A navigation laser of 2.4 kg stands on top of a square steel tube, 30 x 30, about 2 m above the floor on a driverless truck. Please design the seat between them, 200 a year.

The laser has to be levelled once the truck is built. Its base, 136 x 128 mm, has three M6 threads on a 104 mm circle, one of them straight toward the truck's nose. Each M6 screw comes from below and squeezes a stack of disc springs, 12.5 across and 10 high, with 490 N. The laser's cable leaves its base downward, 34 mm behind the middle, and is 8 mm thick. The seat is welded to the tube, which stands in its middle. Indoors, with the shaking of a truck on hard tyres.

The screws need a flat, stiff face and access from below, so a plain plate on the tube's end is enough. It is 130 x 130 with 25 mm corners, about the size of the laser's base. It is laser-cut from 5 mm S235, tumbled, and painted with the pole.

The three 6.6 mm holes stand 52 mm from the middle, well outside the tube, so a key reaches every screw. Screw head and springs squeeze the plate with 490 N from both sides, which doesn't bend it. What does is the laser, with about 40 N at each hole in a 5 g shock, 37 mm from the tube's wall. Over a strip about 60 mm wide that is roughly 6 MPa, so mild steel will do.

A 20 mm hole, 34 mm behind the middle, lets the cable drop straight out of the laser. It ends 9 mm from the tube, so the weld runs past it unbroken.

The part in CadQuery (millimetres):

```python
"""Laser plate."""

import cadquery as cq

LASER_PCD = 104
LASER_PLATE_T = 5
CLEAR = {3: 3.4, 4: 4.5, 5: 5.5, 6: 6.6, 8: 9, 10: 11, 12: 13.5, 16: 17.5}

plate = (
    cq.Workplane("XY")
    .box(130, 130, LASER_PLATE_T, centered=(True, True, False))
    .edges("|Z")
    .fillet(25)
    .faces(">Z")
    .workplane(origin=(0, 0, 0))
    .polarArray(LASER_PCD / 2, -90, 360, 3)
    .hole(CLEAR[6])
    .faces(">Z")
    .workplane(origin=(0, 0, 0))
    .pushPoints([(0, 34)])
    .hole(20)
)

result = plate
```
